Each column of the machine has an opening in its front wall for two pressure gauges and two air regulators, and this part carries them. Everything is measured from the opening's centre.

The opening is 200 mm wide and 204 high, with 20 mm corners. Around it are four M6 threads at ±111 sideways and ±113.5 in height.

A gauge goes in from the front: 52 mm body, 66 mm rim, 64 mm ring nut behind. A regulator goes in from behind: 56 mm square body, 42 mm threaded neck, 66 mm ring nut in front. Each gauge belongs above its regulator. Operators turn the knobs daily, and the whole set must come out forwards for service. 24 a year.

Everything behind the panel has to pass through the 200 x 204 mm opening, so I place the parts from that side. Columns at ±62.5 mm put the gauges' ring nuts at 94.5 mm and the regulators' bodies at 90.5, inside the 100 mm limit. Gauges sit 65 mm above the centre and regulators 62 below. In front, that leaves 61 mm between a gauge's rim and the ring nut under it, enough for fingers on the knob.

The panel is 250 x 255 mm and covers the opening with its screws. S235 sheet of 3 mm doesn't flex noticeably when a knob is turned. Holes of 53 and 43 mm give the threads 1 mm of play.

It is laser cut, so the large round holes cost no extra tools, then tumbled and painted.

CAD program (build123d, mm):

```python
"""Gauge panel."""

from build123d import *

T3 = 3.04
CLEAR = {3: 3.4, 4: 4.5, 5: 5.5, 6: 6.6, 8: 9, 10: 11, 12: 13.5, 16: 17.5}
UP = (0, 0, 1)


def grid(dx, dy, x=0, y=0):
    """The corners of a rectangle of holes; a pair if dx or dy is 0."""
    return [(x + i, y + j) for i in ((-dx / 2, dx / 2) if dx else (0,)) for j in ((-dy / 2, dy / 2) if dy else (0,))]


PANEL = (250, 255)
PANEL_SCREWS = grid(222, 227)
GAUGES, REGULATORS = grid(125, 0, 0, 65), grid(125, 0, 0, -62)
outline = (*PANEL, 4)
t = T3
holes = [(CLEAR[6], PANEL_SCREWS), (53, GAUGES), (43, REGULATORS)]
windows = ()
slots = ()

with BuildPart() as flat:
    with BuildSketch():
        if isinstance(outline, list):
            Polygon(*outline, align=None)
        elif len(outline) == 3:
            RectangleRounded(*outline)
        else:
            Rectangle(*outline)
        for d, spots in holes:
            with Locations(spots):
                Circle(d / 2, mode=Mode.SUBTRACT)
        for x, y, w, h, r in windows:
            with Locations((x, y)):
                RectangleRounded(w, h, r, mode=Mode.SUBTRACT)
        for length, width, angle, spots in slots:
            with Locations(spots):
                SlotOverall(length, width, rotation=angle, mode=Mode.SUBTRACT)
    extrude(amount=t, dir=UP)

result = flat.part
```
